Each spinning mop of a cleaning robot has a ring-shaped cloth under a flat disc. Something in the middle has to keep the cloth centred, and the owner sees it when changing pads. Depths count down from the disc's underside.

- The ABS disc has a central boss, 11.5 mm across down to 3 mm, then narrowing slightly to its end at 4.4 mm.
- Cloth: 32 mm hole, stretchy, from 1 to 7 mm deep. It is pulled on and off by hand.
- The floor is 7 mm down; stay at least 2 mm clear of it for when the pile is pressed flat.
- Sideways pull from the cloth up to 5 N, at 190 rpm.
- Constant wetting with detergent.
- 60,000 a year, two per robot.

The cloth's hole is 32 mm, so the hub is 33 mm across and stretches the cloth by 1 mm, enough to centre it without a fight. The lowest 1.2 mm is a 10-degree cone. Its end is still 32.6 mm across, 0.6 mm more than the hole, so fingers must first stretch the cloth over that edge; the cone only eases the last 0.4 mm.

It is 4.2 mm deep, which leaves 2.8 mm to the floor. The disc's boss passes right through, in an 11.6 mm bore with 0.1 mm of play for glue. Both parts are ABS, so one adhesive suits both. Near the bottom the bore opens at 5 degrees round the boss's end.

A solid ring this thick would sink as it cooled, and the mark would show on the visible face. It is therefore injection-moulded hollow from the hidden side, with walls of about 1.5 to 1.7 mm all round. The mould parts at that hidden face, so no parting line crosses the face that the owner sees.

The model, in OpenSCAD:

```openscad
// Mop hub, as it sits in the robot: z counts up from the floor, and the disc's underside is at DISC_Z.

$fn = 96;

THIN = 1.6;
DRAFT = 1;  // degrees
LEAD_IN = 0.4;  // the chamfer at the mouth of a fit
GLUE = 0.1;
MOP_HUB_D = 33;
MOP_RING_D = 11.5;
DISC_Z = 7;

HUB_Z = 2.8;  // the hub's lower face
STEP_Z = DISC_Z - 3;  // the ring's seat ends here, and the rim starts to taper
RIM_DRAFT = 10;
BORE_DRAFT = 5;
eps = 0.01;

// Profiles of (radius, z)

module body() {
    radius = MOP_HUB_D / 2;
    polygon([
        [0, HUB_Z],
        [radius - (STEP_Z - HUB_Z) * tan(RIM_DRAFT), HUB_Z],
        [radius, STEP_Z],
        [radius, DISC_Z],
        [0, DISC_Z]
    ]);
}

// The groove between the rim and the wall around the ring, narrower at its floor.
module groove() {
    inner = (MOP_RING_D + 3.4) / 2;
    outer = (MOP_HUB_D - 3) / 2;
    floor_z = HUB_Z + THIN;
    lean = (DISC_Z - floor_z) * tan(DRAFT);
    polygon([
        [inner + lean, floor_z],
        [outer - lean, floor_z],
        [outer, DISC_Z],
        [outer, DISC_Z + eps],
        [inner, DISC_Z + eps],
        [inner, DISC_Z]
    ]);
}

// The ring's seat with its lead-in, and the hole below it, which widens downwards.
module bore() {
    radius = (MOP_RING_D + GLUE) / 2;
    wide = radius + (STEP_Z - HUB_Z) * tan(BORE_DRAFT);
    polygon([
        [-eps, HUB_Z - eps],
        [wide, HUB_Z - eps],
        [wide, HUB_Z],
        [radius, STEP_Z],
        [radius, DISC_Z - LEAD_IN],
        [radius + LEAD_IN, DISC_Z],
        [radius + LEAD_IN, DISC_Z + eps],
        [-eps, DISC_Z + eps]
    ]);
}

module hub() {
    rotate_extrude()
        difference() {
            body();
            groove();
            bore();
        }
}

hub();
```
